At the rear of a spindle shaft, disc springs pull a drawbar back to clamp the tool, and a hydraulic ram pushes it forward to release it. This part links springs, drawbar and ram, and shows a sensor where the drawbar stands. The datum is the shaft's rear end, with the drawbar fully back.

- Shaft bore 32 mm. The springs end 30 mm inside it and press with up to 6.8 kN.
- Drawbar: 16.26 mm shoulder at the same place, then an 18 mm stud M12x1.25 with a 5 mm air bore.
- Ram: flat face 22 mm across, 24 mm behind the datum, with a 5 mm air bore; up to 18.8 kN. Air must pass on to the drawbar.
- Travel forward: 2 mm with a tool clamped, 10 mm released. The ram's own stop must end it.
- Analogue inductive sensor, 4 to 20 mA, 12 mm across: axis 8 mm behind the datum, tip at radius 23.5 mm.
- Bearings of 50 mm bore and an M50x1.5 locknut are fitted over this part.
- 14,000 rpm; 300 a year.

Two diameters do the work. The front one is ground to 31.96 mm and slides in the shaft's bore with 0.04 mm of play, which keeps the head central at speed. Its end face takes the springs and seats on the drawbar's shoulder.

The rear collar is the sensor's target. At 44 mm across it stands 1.5 mm from the tip, and still passes the locknut's thread, about 48.4 mm inside. It covers 3 mm of the sensor's width with no tool, 5 mm with one clamped and 10 mm when released, so the three states read differently.

The collar starts 11 mm behind the shaft. After 10 mm of travel 1 mm is left, and the ram meets its own stop first.

The rear face lies at least 2 mm ahead of the resting ram, so nothing rubs while the shaft turns. The contact with the drawbar's shoulder carries most, (18,800 − 6,800)/80 = 150 MPa, easy for turned 42CrMo4, which an inductive sensor also detects.

A 6 mm hexagon for tightening leads into a 6 mm air bore.

CAD program (CadQuery, mm):

```python
"""Drawbar head. Seat of the disc springs and target of the drawbar sensor.

Z runs rearward; the datum, the shaft's rear end, is at Z = 570.
"""

from math import cos, radians, tan
import cadquery as cq

BAR_THREAD = (12, 1.25)
BAR_THREAD_L = 20.5
BAR_DRILL = 10.8
BAR_DRILL_L = 24
GUIDED = 0.02
STROKE = 10
OVERTRAVEL = 1
SPRING_BORE_R = 16
HEAD_Z = 540
SHAFT_END = 570
HEAD_KEY = 6
HEAD_KEY_L = 8
HEAD_END = 592
AIR_L = 30
TARGET_R, TARGET_Z = 22, SHAFT_END + STROKE + OVERTRAVEL  # the piston meets its stop before the head meets the shaft
CHAMFER = 0.5

# Stem that slides in the shaft's bore; its front face is the seat of the disc springs
stem = (
    cq.Workplane("XY", origin=(0, 0, HEAD_Z))
    .circle(SPRING_BORE_R - GUIDED)
    .extrude(TARGET_Z - HEAD_Z)
    .faces("<Z").edges().chamfer(CHAMFER)
)

# Sensor target
target = (
    cq.Workplane("XY", origin=(0, 0, TARGET_Z))
    .circle(TARGET_R)
    .extrude(HEAD_END - TARGET_Z)
    .edges("%CIRCLE").chamfer(CHAMFER)
)

# Drawbar thread; the blind hole ends in the drill's point
drill_end = HEAD_Z + BAR_DRILL_L
drawbar = (
    cq.Workplane("XZ")
    .polyline([
        (0, HEAD_Z),
        (BAR_THREAD[0] / 2, HEAD_Z),
        (BAR_THREAD[0] / 2, HEAD_Z + BAR_THREAD_L),
        (BAR_DRILL / 2, HEAD_Z + BAR_THREAD_L),
        (BAR_DRILL / 2, drill_end),
        (0, drill_end + BAR_DRILL / 2 * tan(radians(31))),
    ])
    .close()
    .revolve(360, (0, 0, 0), (0, 1, 0))
)

# Air hole, open into the drawbar thread
air = (
    cq.Workplane("XY", origin=(0, 0, HEAD_END))
    .circle(HEAD_KEY / 2)
    .extrude(-AIR_L)
)

# Hexagon socket
key = (
    cq.Workplane("XY", origin=(0, 0, HEAD_END))
    .polygon(6, (HEAD_KEY + 2 * 0.02) / cos(radians(30)))
    .extrude(-HEAD_KEY_L)
)

result = stem.union(target).cut(drawbar).cut(air).cut(key)
```
